Six of these sit side by side on one axle in a guitar's tailpiece, one per string, and press the strings down before they reach the bridge.

- Axle: 5 mm stainless steel, held at both ends. The walls beside the row are 58 mm apart.
- Strings pass underneath, 10.4 mm apart and centred on the row. They should run 4 to 5 mm below the axle's centre.
- Each string is steel, 0.25 to 1.17 mm thick, and pushes up with about 35 N.
- When the vibrato is used, a string travels about 1 mm and must come back to the same place, so drag matters.
- Neighbouring rollers turn by different amounts.
- Sweat and dust; no regular oiling.
- 2,400 a year.

Drag decides the shape. The string acts at a radius of 4.5 mm and the friction in the bore at 2.6 mm, so the drag is 2.6 / 4.5 = 58 % of what the same friction would cause on a fixed bar.

I turn the rollers from brass C360, which runs well on stainless steel, and nickel-plate them against sweat. Nickel in the bore would rub badly on the dry axle, so I drill the bores undersize and ream them to 5.2 mm after plating, back to bare brass. Each is 9 mm across with a 5.2 mm bore, 0.2 mm over the axle.

At 9.5 mm long, six take 57 mm of the 58 mm between the walls, so each can turn by itself. The outer strings run about 2 mm off their rollers' middles and still have nearly 2 mm of plain surface beside them. One plain cylinder therefore serves all six places. Chamfers of 0.3 mm keep the ends from catching.

CAD program (CadQuery, mm):

```python
"""Roller."""

import cadquery as cq

ROLLER_D = 9
ROLLER_PITCH = 9.6
AXLE_D = 5

d, half = ROLLER_D, ROLLER_PITCH / 2 - 0.05

result = (
    cq.Workplane("XY")
    .workplane(offset=-half)
    .circle(d / 2)
    .extrude(2 * half)
    .faces("<Z or >Z")
    .edges()
    .chamfer(0.3)
    .cut(cq.Workplane("XY").circle((AXLE_D + 0.2) / 2).extrude(half, both=True))
)
```
